Design the housing of a small rotation stage for 4 K, vacuum and 30 T, 300 a year. Datum: rotation axis and front face, y up.
- Front: a 23 x 30 mm plate, four M1.6 screws at x ±9, y ±12.5, reaching 2.9 mm in.
- Inside: a titanium drive frame, 21.6 x 19 x 3.5 mm, corners on a 23.95 mm circle, its rear 4.2 mm deep. Two M1.6 screws at y ±7 with 3.2 mm heads hold it from behind. Wires of 0.55 mm pass behind it. Its 9 mm hub twists on four spokes, 0.8 mm thick and 28° from upright; the housing must not touch hub or spokes.
- Back: two 1.2 mm lead bundles run down separately and must stand a pull. They come from inside through glued bushes, 2.5 mm across and 1.3 mm long, at x 2.5, y 10.3 (sensor) and x -4, y 4.2 (drive). A cover 0.3 mm thick has M1.6 screws at y 13.3 and -10.5, heads 0.8 mm high.
- Top and foot: two M2 screws each, 13 mm apart, 5 mm behind the front.
- Light path: 6 mm.

It must slide into a 25 mm bore, centred 1 mm ahead of the front.

The frame is titanium, so the body is too: both shrink alike and the pocket cannot close on the frame. It is milled from titanium grade 2 plate.

The pocket is 24 mm across, which gives the frame 0.05 mm of play, and is cut to 22 mm width to leave 0.5 mm side walls. Two ledges carry the frame 4.2 mm deep. Between them the floor drops to 5.2 mm, so wires have 1 mm.

Rear corners on a 12.25 mm radius clear the bore by 0.25 mm. The pocket breaks through them as two slits, which vent it.

The rear channel is 1.5 mm deep: 0.4 mm seats, 0.3 mm cover and 0.8 mm heads end flush. Two ducts, 1.5 mm wide, open rearward so that the leads are laid in. Each has a pocket 6 mm long, 2.5 mm wide and 1.8 mm deep, where epoxy round the bundle bears on shoulders. The M2 holes are drilled on into the main pocket, so they trap no gas.

CAD program (FreeCAD, mm):

```python
"""Body."""

import FreeCAD as App
import Part
from FreeCAD import Vector
from math import radians, tan

WIDTH, HEIGHT, EDGE = 23, 30, 0.2
M12, M16, M2 = 1.2, 1.6, 2                  # ISO metric coarse threads
PITCH = {M12: 0.25, M16: 0.35, M2: 0.4}
CORE = {d: round(d - pitch, 2) for d, pitch in PITCH.items()}
M16_CLEAR = 1.7
THREAD_DEPTH = 4.5
BODY_T = 9.5
ROUND_R, ROUND_Z = 12.25, 1                 # the rear corners lie on one cylinder, which passes a 25 mm magnet bore
CHANNEL_W, CHANNEL_DEPTH = 9, 1.5
GROOVE_W, GROOVE_DEPTH = 1, 1.5             # open at the top, it vents the sensor leads' well
DUCT_W = 1.5                                # the groove runs on to the foot as the sensor leads' duct; the drive leads have their own across the channel
POCKET_D, POCKET_W, POCKET_DEPTH = 24, 22, 5.2      # breaks through the rear corners as two vent slits
POCKET_R = 1.6
LEDGE_DEPTH, LEDGE_Y, LEDGE_W = 4.2, 5.3, 3.6       # two ledges that widen toward the wall carry the drive frame
FRAME_SCREW_Y, FRAME_GRIP = 7, 1.2
WELL_D = 3.4                                # sinks the frame screws, and gives the leads room to turn into their ducts
FUNNEL_D, FUNNEL = 2.5, (3.7, 8.3, -6)      # takes away the corner between the sensor leads' well and their duct
LIGHT_D = 6.2
MOUNT_PITCH, MOUNT_Z, MOUNT_DEPTH = 13, -5, 4       # mounting faces: two ISO M2 threads each, full over 3 mm of their depth
MOUNT_DRILLED = 6                           # drilled on into the pocket as a vent
SENSOR_PASSAGE, DRIVE_PASSAGE = (2.5, 10.3), (-4, 4.2)      # x and y of the holes for the lead bushes
BOSS_W, BOSS_L, BOSS_H = 3.2, 2.8, 0.4      # seats of the rear strip
MOUTH_D, MOUTH_DEPTH = 2, 1                 # each seat clears its screw's plain shank and a pitch more
VENT_D, VENT_DEPTH = 2.5, 0.3               # joins the upper strip screw's hole to the pocket
SCREW_DX = 18
SCREW_DY = 25
SPOKE_ANGLE = 28
STRIP_SCREW = dict(d=M16, length=3.5, head_d=3.2, head_h=0.8, slot_w=0.4, slot_h=0.35)   # also holds the frame
STRIP_L = 27
STRIP_TOP = HEIGHT / 2 - 0.1                # below the mounting face
STRIP_END = STRIP_SCREW["head_d"] / 2
ANCHOR_Y, ANCHOR_L = -8, 6                  # epoxy round each bundle takes the pull off the solder joints
ANCHOR_W, ANCHOR_DEPTH = 2.5, 1.8           # wider and deeper than the duct, so that it bears on shoulders
BUSH_D = 2.5
BUSH_L = 1.3
GLUE_PLAY = 0.05
FLOOR_Z = CHANNEL_DEPTH - BODY_T
SEAT_Z = FLOOR_Z - BOSS_H
GROOVE_X, GROOVE_Z = (CHANNEL_W - GROOVE_W) / 2, FLOOR_Z + GROOVE_DEPTH
DUCT_X = GROOVE_X + (DUCT_W - GROOVE_W) / 2
WELLS = [(*SENSOR_PASSAGE, -LEDGE_DEPTH - BUSH_L), (*DRIVE_PASSAGE, -POCKET_DEPTH - BUSH_L)]
DUCTS = [(DUCT_X, SENSOR_PASSAGE[1]), (-DUCT_X, DRIVE_PASSAGE[1] + DUCT_W / 2)]     # their upper ends
ANCHORS = [(x, ANCHOR_Y, FLOOR_Z + ANCHOR_DEPTH) for x, _ in DUCTS]
CORNERS = [(x * SCREW_DX / 2, y * SCREW_DY / 2) for x, y in ((-1, 1), (1, 1), (1, -1), (-1, -1))]
STRIP_HOLES = [(0, STRIP_TOP - STRIP_END), (0, STRIP_TOP - STRIP_L + STRIP_END)]
FRAME_HOLES = [(0, FRAME_SCREW_Y), (0, -FRAME_SCREW_Y)]
VENT = (0, POCKET_D / 2 + VENT_DEPTH)
REAR = Vector(0, 0, -1)


def sectors(y, width):
    """Above and below the axis: from this height and width outward, with flanks parallel to the spokes."""
    spread = width / 2 + HEIGHT * tan(radians(SPOKE_ANGLE))
    points = [Vector(-width / 2, y, 0), Vector(width / 2, y, 0),
              Vector(spread, y + HEIGHT, 0), Vector(-spread, y + HEIGHT, 0)]
    sector = Part.Face(Part.makePolygon(points + points[:1]))
    return [sector, sector.rotated(Vector(0, 0, 0), Vector(0, 0, 1), 180)]


def pocket(depth, ledges=False):
    shape = Part.makeCylinder(POCKET_D / 2, depth, Vector(0, 0, -depth))
    shape = shape.common(Part.makeBox(POCKET_W, HEIGHT, depth, Vector(-POCKET_W / 2, -HEIGHT / 2, -depth)))
    if ledges:
        for sector in sectors(LEDGE_Y, LEDGE_W):
            shape = shape.cut(sector.extrude(REAR * depth))
    corners = [e for e in shape.Edges if e.BoundBox.ZLength > depth / 2 and abs(e.CenterOfMass.x) > LEDGE_W]
    return shape.makeFillet(POCKET_R, corners)


def slot(x, y1, y2, width, z):
    """A slot along y between two end centres, from this height out through the rear."""
    r = width / 2
    a, b = Vector(x - r, y1, z), Vector(x + r, y1, z)
    c, d = Vector(x + r, y2, z), Vector(x - r, y2, z)
    outline = Part.Wire([
        Part.Arc(a, Vector(x, y1 - r, z), b).toShape(),
        Part.LineSegment(b, c).toShape(),
        Part.Arc(c, Vector(x, y2 + r, z), d).toShape(),
        Part.LineSegment(d, a).toShape(),
    ])
    return Part.Face(outline).extrude(REAR * BODY_T)


def bore(d, x, y, z=0, depth=BODY_T):
    """A round hole from this height toward the rear."""
    return Part.makeCylinder(d / 2, depth, Vector(x, y, z), REAR)


# the body's section, with its channel and groove, runs along y
body = Part.makeBox(WIDTH, HEIGHT, BODY_T, Vector(-WIDTH / 2, -HEIGHT / 2, -BODY_T))
body = body.common(Part.makeCylinder(ROUND_R, HEIGHT, Vector(0, -HEIGHT / 2, ROUND_Z), Vector(0, 1, 0)))
body = body.cut(Part.makeBox(CHANNEL_W, HEIGHT, 2 * CHANNEL_DEPTH,
                             Vector(-CHANNEL_W / 2, -HEIGHT / 2, FLOOR_Z - 2 * CHANNEL_DEPTH)))
body = body.cut(Part.makeBox(GROOVE_W, HEIGHT, BODY_T,
                             Vector(GROOVE_X - GROOVE_W / 2, -HEIGHT / 2, GROOVE_Z - BODY_T)))
for x, y in DUCTS:
    body = body.cut(slot(x, -HEIGHT, y, DUCT_W, GROOVE_Z))
body = body.removeSplitter()
ends = [e for e in body.Edges if abs(abs(e.CenterOfMass.y) - HEIGHT / 2) < 1e-5]
body = body.makeChamfer(EDGE, ends)

body = body.cut(pocket(LEDGE_DEPTH))
body = body.cut(pocket(POCKET_DEPTH, ledges=True))
for x, y in STRIP_HOLES:
    body = body.fuse(Part.makeBox(BOSS_W, BOSS_L, BOSS_H, Vector(x - BOSS_W / 2, y - BOSS_L / 2, SEAT_Z)))
body = body.removeSplitter()

cuts = [bore(LIGHT_D, 0, 0)]
for x, y in CORNERS + STRIP_HOLES:
    cuts.append(bore(CORE[M16], x, y))
for x, y in CORNERS:
    cuts.append(bore(M16, x, y, depth=THREAD_DEPTH))
    cuts.append(Part.makeCone(M16 / 2 + EDGE, M16 / 2, EDGE, Vector(x, y, 0), REAR))
for x, y in STRIP_HOLES:                    # threaded from the rear
    cuts.append(Part.makeCylinder(M16 / 2, THREAD_DEPTH, Vector(x, y, SEAT_Z)))
    cuts.append(Part.makeCylinder(MOUTH_D / 2, MOUTH_DEPTH, Vector(x, y, SEAT_Z)))
cuts.append(bore(VENT_D, *VENT, depth=VENT_DEPTH))
for x, y in FRAME_HOLES:
    cuts.append(bore(M16_CLEAR, x, y))
for x, y in (SENSOR_PASSAGE, DRIVE_PASSAGE):
    cuts.append(bore(BUSH_D + GLUE_PLAY, x, y))
for x, y, z in WELLS + [(x, y, -LEDGE_DEPTH - FRAME_GRIP) for x, y in FRAME_HOLES]:
    cuts.append(bore(WELL_D, x, y, z))
cuts.append(bore(FUNNEL_D, *FUNNEL))
for x, y, z in ANCHORS:
    reach = (ANCHOR_L - ANCHOR_W) / 2
    cuts.append(slot(x, y - reach, y + reach, ANCHOR_W, z))
for side in (1, -1):
    for x in (-MOUNT_PITCH / 2, MOUNT_PITCH / 2):
        start, inward = Vector(x, side * HEIGHT / 2, MOUNT_Z), Vector(0, -side, 0)
        cuts.append(Part.makeCylinder(M2 / 2, MOUNT_DEPTH, start, inward))
        cuts.append(Part.makeCylinder(CORE[M2] / 2, MOUNT_DRILLED, start, inward))
for tool in cuts:
    body = body.cut(tool)

result = body.removeSplitter()
Part.show(result)
```
